Hinged clamp that closes over the rear of a glass barrel in a hand-held syringe holder. In mm: x rearward along the barrel and z up from the hinge's axis, y away from the display from the barrel's axis.

- Hinge: crosswise 2 mm coiled spring pin, turning in the holder on both sides of a pocket from y=3.9 to 6.7. The deck is at z=2.
- Barrel: 6.6 to 7.8 diameter, axis z=7.3. A 10x2.6x2 foam pad, centred at x=29.35, is squeezed 0.75 on a 7.7 barrel.
- The holder leaves x=22.7 to 36 free around the barrel, to y=-6.3. Only the barrel's two cradle ribs stand in it, at x=23.5 to 24.9 and 34.6 to 36, up to z=5.4 and back to y=4.4.
- Latch: a sprung nose 3 wide at y=9.9, underside z=8, edge x=37.3. It gives way rearward.
- Closed, the clamp continues the holder's skin, whose edge rises from z=3.3 at x=18.5 to z=8.2 at x=35.5, 10 to 13 behind the axis.
- Lifted by a fingertip, it stays open past upright. Ethanol-wiped; 2,000 a year.

The barrel must come out upward, so the clamp reaches it with a single arm that runs behind the glass. It is moulded in ABS, since part of it is curved outer skin.

The arch over the barrel is 12.35 mm long with a 9.7 mm bore, wide enough for every barrel. A shallow recess places the foam with its lower face 3.1 mm above the axis, so a barrel of 3.85 mm radius squeezes it by 0.75 mm.

The foam pushes up at the barrel, but the latch holds 9.9 mm to one side, which would roll the clamp. A heel beyond the latch lands on the deck after 0.1 mm and stops that. The tongue goes 1.05 mm under the latch's nose, and its 45° ramp pushes the nose aside on closing.

A 1.2 mm thick tab stands out of the skin for the fingertip. The knuckle's 1.98 mm hole grips the pin. At 97° a shoulder of the arm rests on the deck, so the clamp stays open.

The part in CadQuery (millimetres):

```python
"""Clamp, closed. Here the hinge's axis lies at x=39.5, z=29.2; y is from the barrel's axis."""

from math import cos, hypot, radians, sin, tan
import cadquery as cq

AXIS = 36.5  # height of the barrel's axis
SPLIT = 23
DECK = 31.2
FACE_Y = -11
FACE_Z = 32
FACE_LEAN = 15.5
DRAFT = tan(radians(1))
RIB_DRAFT = tan(radians(0.6))
TOP = [(-4, 31.5), (48, 31.5), (60, 32.8), (68, 35.2), (77, 38), (85, 39.9), (94, 40.7), (101, 40.5), (108, 39.4), (119, 35.6)]
CROWN = [(-4, 0.2), (40, 0.2), (62, 1.8), (78, 1.8), (95, 1.2), (119, 0.8)]
BACK = [(-4, 8), (40, 8), (52, 8.8), (61, 10.3), (69, 11.9), (77, 12.9), (88, 13), (103, 13), (110, 14.8), (119, 15)]
ROLL_HOLE = 1.98
HINGE_X = 39.5
HINGE_Z = 29.2
KNUCKLE_R = 2.2
KNUCKLE_Y = (4, 6.6)
CLAMP_SWING = 97
RAIL_Y, RAIL_Z, RAIL_TOP = (4.1, 8.1), 31.7, 34.6
ARCH_X, ARCH_R, ARCH_FOOT, WING_X = (62.5, 75.2), 6.1, 35, 58
ARCH_BORE = 9.8
CEILING = 5.1
FOAM_L = 10
FOAM_W = 2.6
CATCH_X, CATCH_Z = 77.85, 37.2
LATCH_Y = 9.9
LATCH_W = 3
FACE_SLOPE = tan(radians(FACE_LEAN))


def face_y(z, inward=0):
    """Where the sloping display face lies at height z."""
    return FACE_Y - FACE_SLOPE * (FACE_Z - z) + inward * hypot(1, FACE_SLOPE)


def curve(table, x, inward=0):
    """A smooth outline through the table that never overshoots it, moved square to itself by inward."""
    rates = [(v1 - v0) / (x1 - x0) for (x0, v0), (x1, v1) in zip(table, table[1:])]
    slopes = [rates[0], *(2 * p * q / (p + q) if p * q > 0 else 0 for p, q in zip(rates, rates[1:])), rates[-1]]
    k = sum(x > row[0] for row in table[1:-1])
    (x0, v0), (x1, v1) = table[k:k + 2]
    t = (x - x0) / (x1 - x0)
    value = v0 + (v1 - v0) * t * t * (3 - 2 * t) + (x1 - x0) * t * (1 - t) * ((1 - t) * slopes[k] - t * slopes[k + 1])
    return value + inward * hypot(1, slopes[k] + t * (slopes[k + 1] - slopes[k]))


def box(x0, x1, y0, y1, z0, z1):
    return cq.Workplane("XY", origin=(x0, y0, z0)).box(x1 - x0, y1 - y0, z1 - z0, centered=False)


def rib(x0, x1, y0, y1, root, tip):
    """A rib or pocket of these sizes at its tip, with draft toward its root."""
    g = RIB_DRAFT * abs(root - tip)
    return (
        cq.Workplane("XY", origin=((x0 + x1) / 2, (y0 + y1) / 2, root))
        .rect(x1 - x0 + 2 * g, y1 - y0 + 2 * g)
        .workplane(offset=tip - root)
        .rect(x1 - x0, y1 - y0)
        .loft(ruled=True)
    )


def peg(d, x, z, y0, y1):
    """A round boss or hole of diameter d along y."""
    return cq.Workplane("XZ", origin=(x, y0, z)).circle(d / 2).extrude(y0 - y1)


def trough(r, x0, x1, mouth):
    """A U about the syringe's axis, which opens with draft up or down to the height mouth."""
    w, crest = r + DRAFT * abs(mouth - AXIS), AXIS - r if mouth > AXIS else AXIS + r
    return (
        cq.Workplane("YZ", origin=(x0, 0, 0))
        .moveTo(r, AXIS)
        .lineTo(w, mouth)
        .lineTo(-w, mouth)
        .lineTo(-r, AXIS)
        .threePointArc((0, crest), (r, AXIS))
        .close()
        .extrude(x1 - x0)
    )


STATIONS = [-3 + 5 * k for k in range(25)]


def cover_body(w=0):
    """The solid form of the cover, w under its skin: sloping face and crowned top."""
    sections = []
    for x in STATIONS:
        top, back = curve(TOP, x, -w), curve(BACK, x, -w)
        front, rear = face_y(top, w), back - DRAFT * (top - SPLIT)
        wire = (
            cq.Workplane("YZ", origin=(x, 0, 0))
            .moveTo(front, top)
            .lineTo(face_y(5, w), 5)
            .lineTo(back + DRAFT * (SPLIT - 5), 5)
            .lineTo(rear, top)
            .threePointArc(((front + rear) / 2, top + curve(CROWN, x)), (front, top))
            .close()
            .val()
        )
        outline = cq.Face.makeFromWires(wire)
        corners = [v for v in outline.Vertices() if v.Z > SPLIT]
        sections.append(outline.fillet2D(max(1.1 - w, 0.4), corners).outerWire())
    return cq.Workplane(obj=cq.Solid.makeLoft(sections))


def make_clamp():
    """One arm behind the barrel: a knuckle that is tight on its long pin, the arch, a wing with a heel and a tab to lift it by, and a tongue for the latch."""
    r, high, swing = KNUCKLE_R, RAIL_TOP - HINGE_Z, radians(CLAMP_SWING)
    shoulder = HINGE_X + (DECK - HINGE_Z - high * cos(swing)) / sin(swing)  # it lands on the deck when the clamp is open
    clamp = (
        cq.Workplane("XZ")
        .polyline([(HINGE_X - 0.65 * r, HINGE_Z + 0.75 * r), (HINGE_X + r, HINGE_Z), (HINGE_X + r + 1.8, RAIL_Z), (shoulder + 2, RAIL_TOP), (shoulder, RAIL_TOP)])
        .close()
        .extrude(10, both=True)
        .intersect(rib(0, 50, RAIL_Y[0], KNUCKLE_Y[1] - 0.06, HINGE_Z, RAIL_TOP))
        .union(peg(2 * r, HINGE_X, HINGE_Z, *KNUCKLE_Y))
        .union(rib(shoulder, WING_X + 3.5, *RAIL_Y, RAIL_Z, RAIL_TOP))
        .cut(peg(ROLL_HOLE, HINGE_X, HINGE_Z, 0, 9))
    )
    clamp = clamp.union(cover_body().intersect(rib(WING_X, ARCH_X[1] - 0.2, 4.8, 20, RAIL_Z, 45)))
    # The heel lands on the deck, so that the foam can't roll the clamp about the latch
    clamp = (
        clamp
        .union(box(ARCH_X[1] - 3.5, ARCH_X[1] - 1, 11.2, 12.1, DECK + 0.1, RAIL_Z + 0.5))
        .union(rib(ARCH_X[1] - 5, ARCH_X[1] - 0.8, 10.5, 14.1, RAIL_Z, RAIL_Z + 1.2))
    )
    clamp = clamp.union(trough(ARCH_R, 50, 80, 33).intersect(rib(ARCH_X[0] + 0.15, ARCH_X[1] - 0.2, -10, 10, RAIL_Z, 45)))
    tongue = (
        cq.Workplane("XZ", origin=(0, LATCH_Y, 0))
        .polyline([(ARCH_X[1] - 1, CATCH_Z - 2.1), (CATCH_X - 1.6, CATCH_Z - 2.1), (CATCH_X, CATCH_Z - 0.5), (CATCH_X, CATCH_Z), (ARCH_X[1] - 1, CATCH_Z)])
        .close()
        .extrude(LATCH_W / 2 - 0.1, both=True)
    )
    middle = sum(ARCH_X) / 2
    return (
        clamp
        .union(tongue)
        .cut(trough(ARCH_BORE / 2 - 0.05, ARCH_X[0], 80, 30))
        .cut(box(ARCH_X[0] - 0.2, 80, -10, 4.7, 30, ARCH_FOOT))
        .cut(cover_body(1.5).intersect(rib(WING_X + 4, ARCH_X[1] - 1.8, 6.3, 20, 30, 45)))
        .cut(box(middle - FOAM_L / 2 - 0.2, middle + FOAM_L / 2 + 0.2, -FOAM_W / 2 - 0.1, FOAM_W / 2 + 0.1, AXIS, AXIS + CEILING))
    )


result = make_clamp()
```
